After a robot's wrist is bolted on, the 36 mm access hole used for the screwdriver has to be shut against rain and water jets. The hole opens in a flat, painted aluminium face whose nearest edges, above and in front, are 28 mm from the hole's centre. Around it are three M3 threads on a 43 mm circle, at 30°, 90° and 150°; straight below the hole a motor bore leaves only 5 mm of metal, but at 210° and 330° there is over 10 mm. Nothing loads the cover except knocks, it is taken off only for service, and 60 are needed each year.

All that is needed is a flat lid with enough land to seal. I laser-cut a disc from 2 mm 6061 sheet and paint it; there is nothing to bend or mill.

At 52 mm across it stays 2 mm inside the face's edges and leaves a ring of contact 8 mm wide round the 36 mm hole. Flange sealant on that ring keeps water out and still lets the lid come off. A groove and an O-ring would need thicker metal.

Three 3.4 mm holes match the threads. They all lie in the upper half, so the lower edge has no screw of its own. There the stiffness of the sheet and the sealant must do the work, which is the joint's weak side and the place to watch in a jet test. If it leaks, I add two M3 threads to the housing at 210° and 330° on the same circle, and two 3.4 mm holes to the lid: the M3x6 screws need holes 6.5 mm deep, and the metal there allows that.

CAD program (OpenSCAD, mm):

```openscad
// Wrist cap. The z axis is the access hole's and y points up. The housing's face is at z = -56, and the lid lies outside it, down to z = -58.

$fn = 96;

WRIST_X = 55;
HAND_X = 84;
HAND_HALF = 27;

face = WRIST_X - HAND_X - HAND_HALF;
cap_d = 52;
grip = 2;

// M3 button head screws
screw_clear = 3.4;
screw_circle = 43;
screw_angles = [30, 90, 150];

eps = 0.01;

// Clearance holes through the lid.
module screw_holes() {
    for (a = screw_angles)
        rotate([0, 0, a])
            translate([screw_circle / 2, 0, face - grip - eps])
                cylinder(d = screw_clear, h = grip + 2 * eps);
}

difference() {
    translate([0, 0, face - grip])
        cylinder(d = cap_d, h = grip);
    screw_holes();
}
```
